A toolbox is lifted by a folding handle whose two inward-pointing pivots must be held down to the lid, one holder for each, 60,000 a year. Taking the lid's top as height zero and the line through two 3.3 mm lid holes, 25 mm apart, as x = 0, the pivot's axis crosses midway between the holes, square to their line, at height 5.1; the pivot is 7.6 mm in diameter from x = -2.5 outward, a 5.5 mm steel tip runs on to x = -6, and the handle's leg begins at x = 7. A snatched lift pulls each pivot up with 250 N, the handle turns through 168 degrees and must not wander along its axis, and fingers close over the holder in rain and dirt.

The pivot needs a roof, held down on both sides. I press a hood with two flat ears from 1.21 mm DC01, pierce it after forming so that the holes stay 25 mm apart, then tumble and nickel plate it.

The hood's inside radius is 4.3 mm, half a millimetre more than the pivot's, so the handle turns freely. Its mouth is at x = 6.5. That leaves 0.5 mm to the handle's leg, and with a holder at each end the handle can shift no further than that along its axis.

The ears lie either side of the loaded part of the hood, so each rivet takes about 125 N with little prying from front to back. Inward, the hood slopes down in a rounded nose over the steel tip. It stands 10.6 mm above the lid and shows no sharp corner to the fingers.

The part in CadQuery (millimetres):

```python
"""Bracket."""

import cadquery as cq

THICK = 1.21
RIVET_HOLE = 3.2
PIVOT_H = 5.1
BRACKET_PITCH = 25
EAR_R = 6.3
HOOD_R, HOOD_MOUTH, HOOD_NOSE, NOSE_R, HOOD_FILLET = 4.3, 6.5, -2, 9, 2  # inside; from the rivets' line
BRACKET_TIP, BRACKET_WAIST, EAR_Y = -20, 9.5, BRACKET_PITCH / 2 + EAR_R
BRACKET_SIDE = [(HOOD_MOUTH, EAR_Y, EAR_R), (-EAR_R, EAR_Y, EAR_R), (-EAR_R, BRACKET_WAIST, 2), (BRACKET_TIP, 7.5, 7)]  # x, y, corner radius
BRACKET_HOLES = [(0, s * BRACKET_PITCH / 2) for s in (-1, 1)]


def hood(grow):
    """All that lies under a bracket's inside (grow = 0) or outside (grow = THICK) as pressed."""
    r, foot = HOOD_R + grow, -1
    base = (
        cq.Workplane("XY")
        .box(3 * BRACKET_PITCH, 3 * BRACKET_PITCH, BRACKET_PITCH, centered=(False, True, False))
        .translate((-2 * BRACKET_PITCH, 0, grow - BRACKET_PITCH))
    )
    return (
        cq.Workplane("YZ", origin=(HOOD_NOSE, 0, 0))
        .moveTo(r, PIVOT_H)
        .lineTo(r, foot)
        .lineTo(-r, foot)
        .lineTo(-r, PIVOT_H)
        .threePointArc((0, PIVOT_H + r), (r, PIVOT_H))
        .close()
        .extrude(BRACKET_PITCH - HOOD_NOSE)
        # the nose: the arch turned down to the plate
        .faces("<X")
        .wires()
        .toPending()
        .revolve(90, (0, PIVOT_H - NOSE_R), (-1, PIVOT_H - NOSE_R))
        .union(base)
        # the root of the hood
        .edges()
        .filter(
            lambda e: abs(e.Center().z - grow) < 0.01
            and abs(e.Center().y) < 2 * r
            and e.Center().x > BRACKET_TIP
        )
        .fillet(HOOD_FILLET + THICK - grow)
    )


corners = BRACKET_SIDE + [(x, -y, r) for x, y, r in reversed(BRACKET_SIDE)]
outline = (
    cq.Workplane("XY", origin=(0, 0, -BRACKET_PITCH))
    .polyline([c[:2] for c in corners])
    .close()
    .pushPoints(BRACKET_HOLES)
    .circle(RIVET_HOLE / 2)
    .extrude(2 * BRACKET_PITCH)
)
for x, y, r in corners:
    outline = outline.edges(cq.selectors.NearestToPointSelector((x, y, 0))).fillet(r)

result = hood(THICK).cut(hood(0)).intersect(outline)
```
